A bridge is needed over the middle of a small gripper's open guideway, to shield it where the two jaws meet; it carries no working load, sees 5 to 60 °C, and 1,000 are needed a year. Taking the gripper's centre and the guide seat as datum, it stands on two plates with tops at Z 5.4 and M3 threads at Y ±19.4, which rise at 30 degrees from Y ±14.9 to rails at Z 7.3 and Y ±11.6, and the jaws, 18.8 mm wide with tops at Z 11, slide beneath it along X. It must stay below Z 18.5, within the plates' edges at Y ±26, and clear of the fingers' keys, whose grooves in the jaw tops start at X ±6.4 when the jaws are closed.

With no working load and a curved, hollow shape, the cover is an acetal moulding. A two-plate mould that opens upward forms it without slides.

The arch follows the ramps and keeps 0.3 mm above rails and jaws, and beside the jaws. Its crown at Z 12.7 leaves 1.4 mm of material over the jaws, close to the 1.5 mm of the outer walls. It is 12.8 mm wide at the seat and leans in with the draft, so it just clears the keys, by 0.1 mm a side at the jaw tops.

At each end the top drops to an ear at Z 10, where a 6.4 mm boss takes the clamping force of a countersunk M3 screw down to the plate. The rest is hollow, which keeps the section even as it cools. Outer walls and bosses have 1 degree of draft. The arch's sides beside the jaws have 4 degrees, because the mould halves shut against each other there.

CAD program (build123d, mm):

```python
"""Cover."""

import math
from build123d import *

M3_CLEAR = 3.4
FLAT_HEAD_H = 1.65
COUNTERSINK_D = 6.3
GUIDE_T = 5.4
RAIL_GAP = 13.6
RAIL_W = 4.8
RAIL_TOP = 7.3
RAMP_ANGLE = 30
COVER_SCREW_Y = 19.4
RAIL_Y = RAIL_GAP / 2
RAMP_TOP_Y = RAIL_Y + RAIL_W
RAMP_FOOT_Y = RAMP_TOP_Y + (RAIL_TOP - GUIDE_T) / math.tan(math.radians(RAMP_ANGLE))
JAW_W = 18.8
JAW_TOP = 11
COVER_L, COVER_W, COVER_EAR, COVER_CROWN = 46.4, 12.8, 10, 12.7
COVER_CROWN_L, COVER_RAMP_L, COVER_BLEND_R, COVER_EDGE_R = 24, 32.4, 2, 0.7
HEAD_RECESS_D = 5.7
COVER_WALL, COVER_GAP, COVER_BOSS_D, COVER_ROOT_R = 1.5, 0.3, 6.4, 0.5
DRAFT, SHUT_OFF_DRAFT = 1, 4


def mirrored(half):
    """A closed outline from its half on the positive side of the first coordinate."""
    return half + [(-u, v) for u, v in reversed(half)]


def cover_arch():
    """The opening under the cover, drawn on the YZ plane: it follows the ramps and clears rails and jaws."""
    rail, jaw = RAIL_TOP + COVER_GAP, JAW_W / 2 + COVER_GAP
    roof = JAW_TOP + COVER_GAP
    lean = (roof - rail) * math.tan(math.radians(SHUT_OFF_DRAFT))
    with BuildSketch(Plane.YZ) as arch:
        Polygon(*mirrored([(RAMP_FOOT_Y + 2 * COVER_GAP, GUIDE_T), (RAMP_TOP_Y + COVER_GAP / 3, rail), (jaw + lean, rail), (jaw, roof)]), align=None)
        fillet(arch.vertices().filter_by_position(Axis.Y, RAIL_TOP, COVER_CROWN), COVER_ROOT_R)
    return arch.sketch


def cover_form(inset=0):
    """The bridge as a solid, with draft all round; with an inset, the room inside it."""
    slope = math.atan2(COVER_CROWN - COVER_EAR, (COVER_RAMP_L - COVER_CROWN_L) / 2)
    shift = inset * math.tan(slope / 2)
    with BuildPart() as form:
        with BuildSketch(Plane.XY.offset(GUIDE_T)):
            Rectangle(COVER_W - 2 * inset, COVER_L - 2 * inset)
        extrude(amount=COVER_CROWN - GUIDE_T + 1, taper=DRAFT)
        with BuildSketch(Plane.YZ) as side:
            Polygon(*mirrored([(COVER_L, 0), (COVER_L, COVER_EAR - inset), (COVER_RAMP_L / 2 - shift, COVER_EAR - inset),
                               (COVER_CROWN_L / 2 - shift, COVER_CROWN - inset)]), align=None)
            fillet(side.vertices().filter_by_position(Axis.X, -COVER_L / 2, COVER_L / 2), COVER_BLEND_R)
        extrude(amount=COVER_W, both=True, mode=Mode.INTERSECT)
    return form.part


def corners_above_seat(solid):
    """The edges at which two faces meet at an angle, but for those of the lowest face."""
    faces, corners = solid.faces().sort_by(Axis.Z), []
    for edge in solid.edges() - faces[0].edges():
        normals = [face.normal_at(edge @ 0.5) for face in faces if edge in face.edges()]
        if normals[0].get_angle(normals[-1]) > 10:
            corners.append(edge)
    return corners


def cover_room():
    """The hollow under the cover, around its two screw bosses."""
    inside = cover_form(COVER_WALL)
    boss_l = 2 * (COVER_L / 2 - COVER_SCREW_Y) + COVER_BOSS_D
    with BuildPart() as room:
        add(inside)
        with BuildSketch(Plane.XY.offset(GUIDE_T)):
            with GridLocations(0, COVER_L, 1, 2):
                SlotOverall(boss_l, COVER_BOSS_D, rotation=90)
        extrude(amount=COVER_EAR - GUIDE_T, taper=-DRAFT, mode=Mode.SUBTRACT)
        fillet(corners_above_seat(room.part), COVER_ROOT_R)
    return room.part


outside, room, arch = cover_form(), cover_room(), cover_arch()
with BuildPart() as cover:
    add(outside)
    fillet(corners_above_seat(cover.part), COVER_EDGE_R)
    add(room, mode=Mode.SUBTRACT)
    extrude(arch, amount=COVER_W, both=True, mode=Mode.SUBTRACT)

    # Seats of the countersunk screws
    rim = (COUNTERSINK_D - HEAD_RECESS_D) / 2
    with GridLocations(0, 2 * COVER_SCREW_Y, 1, 2):
        with Locations((0, 0, COVER_EAR)):
            Hole(HEAD_RECESS_D / 2, rim)
            Hole(M3_CLEAR / 2)
        with Locations((0, 0, COVER_EAR - rim)):
            CounterSinkHole(M3_CLEAR / 2, HEAD_RECESS_D / 2, FLAT_HEAD_H, 90)

result = cover.part
```
